- Carries the line sensors at the nose of a small racing robot and their cable connector.
- Datum: midway between its two M2 mounting screws, which are at 15.3 mm left and right.
- Twelve sensors underneath, in a row 6.3 mm ahead of the datum, at 9 mm pitch about the centre line.
- Two more sensors underneath, 11.5 mm behind the datum and 70.3 mm left and right.
- Connector on top, 18.3 mm wide, from 2.8 mm ahead to 3.3 mm behind the datum; its cable leaves rearward, and its latch may overhang the board.
- The underside rides 3 mm above the track, and the sensors are 1.6 mm tall.
- Skids at the screws carry up to 0.4 N together.
- Indoor use, with knocks from the front. Two boards are needed a year.

Fourteen sensors need tracks and a flat base, so the piece is a routed FR4 circuit board. It is 1 mm thick to keep the nose light. From the screws to the tips it overhangs about 59 mm and sags less than 0.05 mm under its own weight, so the sensors stay level.

The middle is a bar 12 mm deep, enough for the sensor row, the screws and the connector, whose latch overhangs the rear edge by 0.3 mm. The outer sensors lie further back, so each end sweeps rearward at 45° into a hook 7 mm wide at its tip and 6 mm at its narrowest, along the sweep. A full rectangle round all the sensors would be 24.5 mm deep and roughly double the area.

The bends are rounded, 22 and 14 mm outside and 6 and 10 mm inside, so a knock on a hook meets no sharp inner corner. The span is 148 mm. The two screw holes are 2.2 mm.

The part in FreeCAD (millimetres):

```python
"""Sensor board. The nose points to -x and the underside lies on z = 0; the brief's datum is at x = -163, y = 0."""

import math
import FreeCAD as App
import Part
from FreeCAD import Vector

M2_CLEAR = 2.2
BOOM_REAR_X, BOOM_L, BOOM_Y = -38, 125, 15.3
BOOM_FRONT_X = BOOM_REAR_X - BOOM_L
BAR_FRONT, BAR_W, BAR_SPAN, BAR_DEPTH, BAR_TIP_W, BAR_T = -172, 12, 148, 24.5, 7, 1
BAR_OUTER_KNEE, BAR_INNER_KNEE, BAR_OUTER_R, BAR_INNER_R = 56, 59.5, (22, 14), (6, 10)
FRONT_HOLES = [(BOOM_FRONT_X, j * BOOM_Y) for j in (-1, 1)]

rear, tip, outer, inner = BAR_FRONT + BAR_W, BAR_FRONT + BAR_DEPTH, BAR_SPAN / 2, BAR_SPAN / 2 - BAR_TIP_W
half = [(BAR_FRONT, BAR_OUTER_KNEE), (BAR_FRONT + outer - BAR_OUTER_KNEE, outer), (tip, outer),
        (tip, inner), (rear + inner - BAR_INNER_KNEE, inner), (rear, BAR_INNER_KNEE)]  # the hooks sweep back at 45 degrees
outline = [Vector(x, -y, 0) for x, y in half] + [Vector(x, y, 0) for x, y in half[::-1]]
board = Part.Face(Part.makePolygon(outline + outline[:1])).extrude(Vector(0, 0, BAR_T))
for (x, y), radius in zip(half[:2] + half[:3:-1], BAR_OUTER_R + BAR_INNER_R):
    corners = [e for e in board.Edges
               if math.dist((e.CenterOfMass.x, abs(e.CenterOfMass.y)), (x, y)) < 0.01]
    board = board.makeFillet(radius, corners)
for x, y in FRONT_HOLES:
    board = board.cut(Part.makeCylinder(M2_CLEAR / 2, BAR_T + 2, Vector(x, y, -1)))

result = board
Part.show(result)
```
